Beginners fly this six-rotor drone into walls. Each rotor needs a shield on its outer side that the owner can replace. Heights are from the floor, radii from the propeller shaft, angles from the arm's outward direction. The arms are 60° apart.
- Hull: three bosses 3.4 across, tops at 63.4, for 1.4 mm screws: radius 13.3 at 0°, 11.2 at ±48°. The hull's roof is 63 high at the shaft and falls to 52 at radius 17.
- Shaft tube: 6.6 across, up to 66.4.
- Propeller: radius 67.6; tips between 76.5 and 79.3, lowest edge near the hub 73.
- A 5 N push inward at the outermost point must not reach the blades.
- Room: radius 105, height 100.
- Mass: about 4 g each.
- Cross-head screwdriver only. 300,000 a year.

With arms 60° apart, a flat wall can only touch within 30° of the arm, so against walls alone a full ring would be wasted mass. An arc of 65.5° each way also covers slanting knocks from thick posts. It doesn't stop thin ones: neighbouring shafts are 160 apart, which leaves 72 mm open between the ends of two rings, and a post or a hand thinner than that can reach the blades there. Its inner radius of 73.5 leaves 5.9 mm to the blade tips, and a thicker bumper out to 77, 15° each way, takes the first contact with walls up to about 25° off the arm. From there to 30°, as when the drone flies squarely at a wall between two arms, the plain ring at 75.8 touches first.

Three spokes, at 0° and ±52°, carry the ring. They pass well below the blades and bend up outside them. PP lets them act as springs; I estimate 3.5 mm of give at 5 N, still to be tested. Grooves from below leave walls of 0.8 to 1.2 along most of the spokes, which saves mass and cools fast in the mould. The ring, 2.3 thick and more at the bumper, the middle spoke beyond radius 56, nearly 3 thick, and the hub's plate and collar, together 2.5 thick, stay solid: they cool last, set the cycle time and may sink or warp.

At the hub a 1.2 mm plate joins the spokes, open toward the drone's centre and clear of the shaft tube. Sockets of 3.5 mm fit over the hull's bosses, so these take the side load and the three screws only hold the guard down.

The model, in build123d:

```python
"""Guard."""

import math
from build123d import *

DRAFT = 0.7
SHAFT_OPENING_R = 5.4
SMALL_CLEAR = 1.6
SMALL_BOSS = 3.4
SMALL_WELL = 3.1
GUARD_R, GUARD_T, GUARD_Z, GUARD_ARC = 73.5, 2.3, (77.8, 81.6), 65.5
CREST_TOP, CREST_ARC, BUMPER_R, BUMPER_ARC = 84.6, 11, 77, 15
GUARD_SEAT, GUARD_PLATE, GUARD_COLLAR, GUARD_RIM, GUARD_BOSS_H = 63.4, 1.2, 1.3, 2.5, 1
GUARD_SCREWS = [(13.3, 0), (11.2, 48), (11.2, -48)]  # radius, angle
SPOKE_ANGLE, SIDE_SPOKE_W, MID_SPOKE_W = 52, (7.6, 5.2), (4, 2.6)
SPOKE_DEPTHS, SPOKE_WALL = (4.4, 4, 3.2, 2), 0.8  # at the hub, the knee, the bow and the ring
KNEE, SPOKE_BOW = (66, 61.4), (70.8, 69.6)
MID_ROOT_W, MID_ROOT_END = 6.2, 23
MID_GROOVE, MID_GROOVE_W = (16.6, 56), (2.1, 1.4)  # cores the middle spoke from below


def polar(r, angle):
    return r * math.cos(math.radians(angle)), r * math.sin(math.radians(angle))


def slope(angle):
    return math.tan(math.radians(angle))


def post(d, z0, z1, draft=DRAFT, mode=Mode.ADD):
    """A round boss or hole at the current places: d across at z0, narrowing toward z1."""
    far = d - 2 * abs(z1 - z0) * slope(draft)
    low, high = (d, far) if z1 > z0 else (far, d)
    with Locations((0, 0, (z0 + z1) / 2)):
        if draft:
            Cone(low / 2, high / 2, abs(z1 - z0), mode=mode)
        else:
            Cylinder(d / 2, abs(z1 - z0), mode=mode)


def bore(d, z0, z1, draft=0):
    post(d, z0, z1, draft, Mode.SUBTRACT)


def guard_screws(x=0):
    return [(x + polar(r, a)[0], polar(r, a)[1]) for r, a in GUARD_SCREWS]


def spoke_line(depths):
    """Radius and height along a spoke at the hub, knee, bow and ring, each its depth under the spoke's face."""
    hub, knee, bow, ring = depths
    return [(17, GUARD_SEAT + GUARD_PLATE - hub), (KNEE[0] + 0.6 * knee, KNEE[1] - knee), (SPOKE_BOW[0] + bow, SPOKE_BOW[1] - 0.3 * bow), (GUARD_R + 0.1 + ring, GUARD_Z[1] - 1.5)]


def spoke_band(near, far):
    """What lies between two rows of depths, 100 degrees each way round the shaft; toward the shaft its underside rises over the hull's roof."""
    a, b = spoke_line(near), spoke_line(far)
    with BuildPart() as band:
        with BuildSketch(Plane.XZ):
            with BuildLine():
                Polyline(b[1], b[0], (8, b[0][1] + 1.4), (8, a[0][1]), a[0], a[1])
                ThreePointArc(*a[1:])
                Line(a[3], b[3])
                ThreePointArc(*b[1:])
            make_face()
        revolve(axis=Axis.Z, revolution_arc=200)
    return band.part.rotate(Axis.Z, -100)


def spoke_plan(angle, widths, start, end, draft):
    foot = KNEE[1] - SPOKE_DEPTHS[1] - 2
    with BuildPart() as plan:
        with BuildSketch(Plane.XY.offset(foot)):
            with Locations(Rot(0, 0, angle)):
                Polygon((start, -widths[0] / 2), (end, -widths[1] / 2), (end, widths[1] / 2), (start, widths[0] / 2), align=None)
        extrude(amount=GUARD_Z[1] - foot, taper=draft)
    return plan.part


def ring_bar(outer, top, arc, corner):
    """A length of the guard's ring, flat underneath and rounded on top."""
    lean = (top - GUARD_Z[0]) * slope(2)
    with BuildPart() as bar:
        with BuildSketch(Plane.XZ):
            Polygon((GUARD_R, GUARD_Z[0]), (outer, GUARD_Z[0]), (outer - lean, top), (GUARD_R + lean, top), align=None)
            fillet(vertices().group_by(Axis.Y)[-1], corner)
        revolve(axis=Axis.Z, revolution_arc=2 * arc)
        with BuildSketch(Plane.XY.offset(GUARD_Z[0])):  # draft on its ends
            Polygon((0, 0), polar(3 * GUARD_R, 0.1), polar(3 * GUARD_R, arc), polar(3 * GUARD_R, 2 * arc - 0.1), align=None)
        extrude(amount=top - GUARD_Z[0], taper=8, mode=Mode.INTERSECT)
    return bar.part.rotate(Axis.Z, -arc)


def crescent(inner, outer, arc, height):
    """Round the shaft, from the guard's seat up or down."""
    with BuildSketch(Plane.XY.offset(GUARD_SEAT), mode=Mode.PRIVATE) as plan:
        Circle(outer)
        Circle(inner, mode=Mode.SUBTRACT)
        Polygon((0, 0), polar(40, -arc), (40, 0), polar(40, arc), align=None, mode=Mode.INTERSECT)
    extrude(plan.sketch, amount=height, dir=(0, 0, 1))


top, sides = GUARD_SEAT + GUARD_PLATE, (SPOKE_ANGLE, -SPOKE_ANGLE)
with BuildPart() as channels:
    add([spoke_plan(a, [w - 2 * SPOKE_WALL for w in SIDE_SPOKE_W], 15.4, GUARD_R + 3, 0.6) for a in sides])
    add(spoke_plan(0, MID_GROOVE_W, *MID_GROOVE, 0.6))
    add(spoke_band([SPOKE_WALL] * 4, [depth + 1 for depth in SPOKE_DEPTHS]), mode=Mode.INTERSECT)
    split(bisect_by=Plane.XY.offset(GUARD_Z[0] - 1), keep=Keep.BOTTOM)
with BuildPart() as guard:
    add([spoke_plan(0, MID_SPOKE_W, 13, GUARD_R + 3, -0.6), *[spoke_plan(a, SIDE_SPOKE_W, 13.2, GUARD_R + 3, -0.6) for a in sides]])
    add(spoke_plan(0, (MID_ROOT_W, MID_SPOKE_W[1]), 12.8, MID_ROOT_END, -0.6))  # cheeks carry the middle spoke past its socket
    add(spoke_band([0] * 4, SPOKE_DEPTHS), mode=Mode.INTERSECT)
    add(channels.part, mode=Mode.SUBTRACT)
    add(ring_bar(GUARD_R + GUARD_T, GUARD_Z[1], GUARD_ARC, 0.9))
    add(ring_bar(GUARD_R + 2, CREST_TOP, CREST_ARC, 0.6))
    add(ring_bar(BUMPER_R, GUARD_Z[0] + 2.6, BUMPER_ARC, 0.9))
    crescent(SHAFT_OPENING_R + 0.8, 14.4, 72, GUARD_PLATE)  # joins the spokes
    crescent(9.6, 14.4, 68, -GUARD_COLLAR)  # a collar and a rim under it tie the sockets together
    crescent(13.1, 14.4, 50, -GUARD_RIM)
    with Locations(*guard_screws()):
        post(SMALL_BOSS + 2, top, GUARD_SEAT - GUARD_COLLAR, 0)
        post(SMALL_WELL + 2 * SPOKE_WALL, top, top + GUARD_BOSS_H, 3)  # a rim round the screw's head
        bore(SMALL_WELL, top, top + GUARD_BOSS_H, -3)
        bore(SMALL_BOSS + 0.1, GUARD_SEAT, top - SPOKE_DEPTHS[0] - 0.1, -2)
        bore(SMALL_CLEAR, GUARD_SEAT, top)

result = guard.part
```
